At the back of a 42 mm stepping motor, this housing centres the rear bearing and takes the rearward thrust of a ball screw, 330 N. Distances run back from the stator's end face. The bearing, 22 x 7 mm, fills the first 7 mm, and only its outer ring, outside 20.4 mm, may be touched; its shield is sunk 0.3 mm below that ring's face. The stator has a 26 mm bore with a rotor gap of 0.05 mm, and four pegs, 1.5 mm in diameter and 0.2 mm high, at 18.8 mm across and 11.3 mm up from the axis. The rotor stops 1.9 mm inside the stator's end face. Windings stand 4.3 mm proud, 14 to 19 mm out. Four M3 tie screws on a 31 mm square have heads 5.6 mm across, seated at 6 mm. On the right a lead board up to 12 mm wide passes out, reaching 6.5 mm back, under a cover with two M1.6 screws 18 mm apart at 6.3 mm. End play is gauged on the shaft from behind. 2,000 a year, plus tens of thousands for the motor range.

The windings' room, the window and the screw seats would all be slow to mill, and the motor range's volume carries a die. The bell is cast in A380, 9 mm high, and only the fits are turned.

A 25.99 mm spigot enters the stator's bore by 1.5 mm, 0.4 mm short of the rotor, and the bearing seat is 22.01 mm, so the bearing slides in closely. The seat ends in a shoulder 7 mm deep with 2 mm of metal behind it. In shear round the seat, 330 / (π × 22 × 2) gives 2.4 MPa. A recess of 19 mm, 0.3 mm deeper, keeps the shoulder off the inner ring, and a 12 mm hole lets a gauge reach the shaft.

The room for the windings is 5 mm deep. On the right, the rim is notched 14 mm wide and 7.5 mm deep for the lead board. Cored seats 3 mm deep take the tie screws' heads. Four dimples, 2 mm across and 0.6 mm deep, clear the stator's pegs, so the joint face lies flat. Two M1.6 threads in the side hold the cover.

CAD program (CadQuery, mm):

```python
"""Rear bell."""

import math
import cadquery as cq

EDGE, HOLE_EDGE = 0.3, 0.2  # chamfers on the turned fits and on the mouths of tapped holes
CLEAR = {1.6: 1.8, 2: 2.4, 2.5: 2.9, 3: 3.4, 4: 4.5}  # clearance holes by thread
PITCH = {1.6: 0.35, 2: 0.4, 2.5: 0.45, 3: 0.5, 4: 0.7}  # coarse threads
TAP_RUN_OUT = 3  # pitches of drilled hole under a blind thread
DRILL_POINT = 140
M3_SINK = 6
WIDTH = 42
NEMA_SQUARE = 31
BEARING_D = 22  # 608: a quarter of its static rating of 1.37 kN bears the peak thrust
SEAT_D = BEARING_D + 0.01
REAR_BELL_H = 9
BACK_EDGE = 0.5
BELL_CORNER_D, BELL_DRAFT, CORE_DRAFT = 54, 1.5, 3
ROOM_APOTHEM, ROOM_DEPTH, ROOM_R, CAST_R = 19.3, 5, 2, 0.8  # room for the end turns
HUB_D, SPIGOT_D, SPIGOT_H, SPIGOT_RELIEF = 26.8, 25.99, 1.5, 0.25  # the spigot centres the bell in the stator's bore
REAR_SEAT_Z = 7
REAR_HOLE_D = 12
TIE_SINK_DEPTH = 3
RECESS_D, RECESS = 19, 0.3  # the shoulder bears on the bearing's outer ring only
WINDOW_W, WINDOW_DEPTH, WINDOW_X = 14, 7.5, 16.5  # lets the lead board out
POLES = 8
POLE_ANGLE = 360 / POLES
STATOR_INTERLOCK_SPANS = (37.6, 22.6)
DIMPLE_D, DIMPLE_DEPTH = 2, 0.6  # in the rear bell, for the last sheet's pegs
COVER_SCREW_SPAN = 18
COVER_SCREW_Y = 6.3
COVER_THREAD = 3


def grid(across, along):
    return [(i * across / 2, j * along / 2) for i, j in ((-1, -1), (1, -1), (1, 1), (-1, 1))]


def lean(height, draft):
    return height * math.tan(math.radians(draft))


def drill_depth(size, thread):
    return thread + TAP_RUN_OUT * PITCH[size]


def turned(*profile):
    """A solid of revolution about z from (diameter, z) corners."""
    return (
        cq.Workplane("XZ")
        .polyline([(d / 2, z) for d, z in profile])
        .close()
        .revolve(360, (0, 0), (0, 1))
    )


def drilled(d, depth):
    """A blind hole with its drill point, running down from z = 0."""
    return turned((0, 0), (d, 0), (d, -depth), (0, -depth - lean(d / 2, 90 - DRILL_POINT / 2)))


def tapped(size, thread):
    """A blind tapped hole, running down from z = 0."""
    core, depth = size - PITCH[size], drill_depth(size, thread)
    return turned((0, 0), (size + 2 * HOLE_EDGE, 0), (size, -HOLE_EDGE), (size, -thread),
                  (core, -thread), (core, -depth), (0, -depth - lean(core / 2, 90 - DRILL_POINT / 2)))


MOTOR_HOLES = grid(NEMA_SQUARE, NEMA_SQUARE)


def motor_outline(corner_d, inset=0.0):
    """The 42 mm square with its corners rounded by a circle."""
    return (
        cq.Sketch()
        .rect(WIDTH - 2 * inset, WIDTH - 2 * inset)
        .circle(corner_d / 2 - inset, mode="i")
    )


def octagon(apothem, radius):
    return (
        cq.Sketch()
        .regularPolygon(apothem / math.cos(math.pi / POLES), POLES, POLE_ANGLE / 2)
        .vertices()
        .fillet(radius)
        .reset()
    )


def drafted(*sections):
    """A solid through (outline, z) sections."""
    return (
        cq.Workplane("XY")
        .placeSketch(*[outline.moved(cq.Location((0, 0, z))) for outline, z in sections])
        .loft(ruled=True)
    )


STATOR_INTERLOCKS = grid(*STATOR_INTERLOCK_SPANS)


def bell_body(height, edge):
    """The drafted outside of a bell, with a chamfer round its outer face."""
    return drafted(*[
        (motor_outline(BELL_CORNER_D, lean(z, BELL_DRAFT) + inset), z)
        for z, inset in ((0, 0), (height - edge, 0), (height, edge))
    ])


def bell_room():
    """The ring-shaped room for the end turns, between rim and hub."""
    hub = turned((0, 0), (HUB_D, 0), (HUB_D + 2 * lean(ROOM_DEPTH, CORE_DRAFT), ROOM_DEPTH), (0, ROOM_DEPTH))
    return (
        drafted(
            (octagon(ROOM_APOTHEM, ROOM_R), 0),
            (octagon(ROOM_APOTHEM - lean(ROOM_DEPTH, CORE_DRAFT), ROOM_R), ROOM_DEPTH),
        )
        .cut(hub)
        .faces(">Z")
        .edges()
        .fillet(CAST_R)
    )


def bell_window():
    """The notch in the rear bell's rim."""
    sections = []
    for z in (0, WINDOW_DEPTH):
        inset = lean(z, CORE_DRAFT)
        outline = (
            cq.Sketch()
            .rect(WIDTH / 4 - 2 * inset, WINDOW_W - 2 * inset)
            .vertices()
            .fillet(1)
            .reset()
        )
        sections.append((outline, z))
    return drafted(*sections).translate((WINDOW_X + WIDTH / 8, 0, 0))


def tie_sink():
    """A cored seat for a tie screw's head, down from the rear bell's back."""
    return turned((0, -TIE_SINK_DEPTH), (M3_SINK, -TIE_SINK_DEPTH), (M3_SINK + 2 * lean(TIE_SINK_DEPTH + 1, CORE_DRAFT), 1), (0, 1))


def bell(height, edge):
    """The blank: rim, floor, hub and spigot."""
    relief = cq.Workplane("XY").circle(HUB_D / 2 + 1).extrude(SPIGOT_RELIEF)
    spigot = turned((0, -SPIGOT_H), (SPIGOT_D - 2 * EDGE, -SPIGOT_H), (SPIGOT_D, EDGE - SPIGOT_H), (SPIGOT_D, SPIGOT_RELIEF), (0, SPIGOT_RELIEF))
    return bell_body(height, edge).cut(bell_room()).cut(relief).union(spigot)


def bearing_seat(depth):
    return turned((0, -SPIGOT_H), (SEAT_D + 2 * EDGE, -SPIGOT_H), (SEAT_D, EDGE - SPIGOT_H), (SEAT_D, depth), (0, depth))


COVER_FACE = cq.Plane(origin=(WIDTH / 2, 0, 0), xDir=(0, 1, 0), normal=(1, 0, lean(1, BELL_DRAFT)))  # the rear bell's drafted side
COVER_SCREWS = [(side * COVER_SCREW_SPAN / 2, COVER_SCREW_Y) for side in (-1, 1)]

recess = cq.Workplane("XY").circle(RECESS_D / 2).extrude(REAR_SEAT_Z + RECESS)
tie_sinks = (
    cq.Workplane("XY", origin=(0, 0, REAR_BELL_H))
    .pushPoints(MOTOR_HOLES)
    .eachpoint(tie_sink(), True)
)
dimples = (
    cq.Workplane("XY")
    .pushPoints(STATOR_INTERLOCKS)
    .eachpoint(drilled(DIMPLE_D, DIMPLE_DEPTH).rotate((0, 0, 0), (1, 0, 0), 180), True)
)
cover_holes = (
    cq.Workplane(COVER_FACE)
    .pushPoints(COVER_SCREWS)
    .eachpoint(tapped(1.6, COVER_THREAD), True)
)

rear = (
    bell(REAR_BELL_H, BACK_EDGE)
    .cut(bearing_seat(REAR_SEAT_Z))
    .cut(recess)
    .cut(bell_window())
    .copyWorkplane(cq.Workplane("XY"))
    .circle(REAR_HOLE_D / 2)  # a gauge reads the end play here
    .cutThruAll()
    .cut(tie_sinks)
    .copyWorkplane(cq.Workplane("XY"))
    .pushPoints(MOTOR_HOLES)
    .circle(CLEAR[3] / 2)
    .cutThruAll()
    .cut(dimples)
    .cut(cover_holes)
)

result = rear
```
